- Fixed iron core of a small three-phase motor with a two-pole magnet, 69,000 rpm.
- Magnet and its sleeve: 16.6 outside, 20 long, level with the core. The field at the core's bore peaks near 0.5 T and turns at 1,150 Hz.
- Housing: 36 bore. The core is bonded in, against a shoulder of 33 bore at its upper end.
- Winding: three coils in six slots, 10 turns each, every turn six strands of 0.5 mm enamelled wire, with 0.2 mm slot liners. Its end turns, 31 outside, must pass the shoulder.
- The core must lose little heat, as it sits in vacuum.
- 600 a year; no press tool is planned for it.

At 1,150 Hz solid iron would overheat from eddy currents. I bond 0.2 mm sheets of NO20 into a 20 mm stack, as long as the magnet. The sheets are laser-cut.

The bore is 18 mm, which leaves 0.7 mm round the spinning sleeve. Outside, 35.9 mm leaves a thin bond line in the housing.

The flux sets the iron. Half of a pole's flux runs through the ring behind the slots, 3.45 mm thick: 0.5 × 18 / (2 × 3.45) = 1.3 T, short of saturation. The six teeth are 3.6 mm wide and carry about the same.

What remains is slot, 41 mm² each. Ten turns of six strands are 11.8 mm² of copper, under a third of that, so hand winding is easy. The slots open to the bore by 1.6 mm, and the strands go in there.

CAD program (CadQuery, mm):

```python
"""Motor core."""

import cadquery as cq

SLIP = 0.05
CORE_D = 36
CORE_BORE = 18
CORE_L = 20
SLOTS = 6
SLOT_OUT = 29
SLOT_IN = 20
SLOT_MOUTH = 1.6
TOOTH_W = 3.6


teeth = (
    cq.Workplane("XY")
    .polarArray((SLOT_OUT + SLOT_IN) / 4, 0, 360, SLOTS)
    .rect(SLOT_OUT - SLOT_IN, TOOTH_W)
    .extrude(CORE_L)
)

motor_slots = (
    cq.Workplane("XY")
    .circle(SLOT_OUT / 2)
    .circle(SLOT_IN / 2)
    .extrude(CORE_L)
    .cut(teeth)
)

mouths = (
    cq.Workplane("XY")
    .polarArray(SLOT_IN / 2, 180 / SLOTS, 360, SLOTS)
    .rect(TOOTH_W, SLOT_MOUTH)
    .extrude(CORE_L)
)

core = (
    cq.Workplane("XY")
    .circle(CORE_D / 2 - SLIP)
    .circle(CORE_BORE / 2)
    .extrude(CORE_L)
    .cut(motor_slots)
    .cut(mouths)
)

result = core
```
